A flat upright bar blocks the closing paddle of a circuit breaker while its truck is between positions. Two studs on a partition guide the bar as it slides up and down.

- Partition: 4 mm steel, with a 6 mm hole for each stud, one 52 mm above the other. Its far side must stay flush.
- Bar: 3 mm thick. It runs with its faces 7 and 10 mm from the partition, in line with the rail that lifts it.
- The bar's slots are 6.2 mm wide at the upper stud and 7 mm at the lower one. It slides 8 mm.
- The bar must come off for service.
- Load: someone may press the close button with 100 N while the bar blocks the paddle. The bar then bears sideways on the upper stud with about 120 N.
- Greased, indoors.
- Make 3,000 a year, one kind for both places.

The bar has to run 7 mm clear of the partition, so each stud is a spacer and a guide in one turned piece. A collar 10 mm in diameter and 6.9 mm long holds the bar off. Beyond it a 5.95 mm journal passes through the slot, and a clip in a 5 mm groove keeps the bar on. Collar and clip leave the bar 0.3 mm of play, so it slides without tilting much.

The tail is 6.02 mm in diameter and 4 mm long. It is pressed into the 6 mm hole and ends flush with the far side. The collar's shoulder squares the stud against the sheet.

The load acts 8.5 mm from the partition: 120 x 8.5 / 21.2 gives 48 MPa at the tail. Free-cutting steel bears that easily, and it turns quickly at 3,000 a year. Zinc plating protects it under the grease.

The part in build123d (millimetres):

```python
"""Interlock stud."""

import math
from build123d import *

RUN = 0.05  # play of a running fit, off the shaft
PIN_TIGHT = 0.02
CLIPS = {6: (5, 11, 0.7), 10: (8, 16, 1), 12: (9, 18.5, 1.1), 16: (12, 23, 1.3)}  # shaft: groove, outside and thickness of its DIN 6799 clip
CLIP_GAP = 0.2  # end play under a clip
TRUCK_T = 3
GUIDE_X = 35
FRAME_T = 4
SIDE_X = 214
LEFT, WALL_A, WALL_B, WALL_C, WALL_D, RIGHT = [(x, x + FRAME_T) for x in (-SIDE_X, -122, -49, 45, 178, SIDE_X - FRAME_T)]  # both faces of each upright plate
FRONT = Plane.XZ
ADD = Mode.ADD
CUT = Mode.SUBTRACT


def outline(*corners):
    """A closed sketch of straights; a corner (u, v, radius) is rounded."""
    points = [Vector(*tuple(c)[:2]) for c in corners]
    ends, arcs = [], []
    for k, (c, p) in enumerate(zip(corners, points)):
        radius = (*c, 0)[2]
        back, on = (points[k - 1] - p).normalized(), (points[(k + 1) % len(points)] - p).normalized()
        half = math.radians(back.get_angle(on)) / 2
        ends.append((p + back * (radius / math.tan(half)), p + on * (radius / math.tan(half))))
        if radius:
            arcs.append((ends[-1][0], p + (back + on).normalized() * (radius / math.sin(half) - radius), ends[-1][1]))
    with BuildSketch() as sketch:
        with BuildLine():
            for arc in arcs:
                ThreePointArc(*arc)
            for (_, a), (b, _) in zip(ends, ends[1:] + ends[:1]):
                if (b - a).length > 1e-6:
                    Line(a, b)
        make_face()
    return sketch.sketch


def turn(*corners, at=Location(), mode=ADD):
    """Revolves a half section of corners (radius, height) about z of the place given."""
    revolve(at * (FRONT * outline(*corners)), Axis.Z.located(at), mode=mode)


def steps(start, *lengths, lead=0.5):
    """A turned piece along z: each (diameter, up to) in turn, with chamfered ends."""
    edge, z = [], start
    for d, end in lengths:
        edge += [(d / 2, z), (d / 2, end)]
        z = end
    first, last = edge[0][0], edge[-1][0]
    turn((0, start), (first - lead, start), (first, start + lead), *edge[1:-1], (last, z - lead), (last - lead, z), (0, z))


def groove(d, face, way=1):
    """The groove of a DIN 6799 clip that stands beyond a face on a shaft along z."""
    root, _, t = CLIPS[d]
    near, far = face + way * CLIP_GAP, face + way * (CLIP_GAP + t + 0.05)
    turn((root / 2, near), (d, near), (d, far), (root / 2, far), mode=CUT)


face = WALL_C[0] - GUIDE_X
with BuildPart() as stud:
    steps(-FRAME_T, (6 + PIN_TIGHT, 0), (10, face - TRUCK_T - 0.1), (6 - RUN, face + 3))
    groove(6, face)

result = stud.part
```
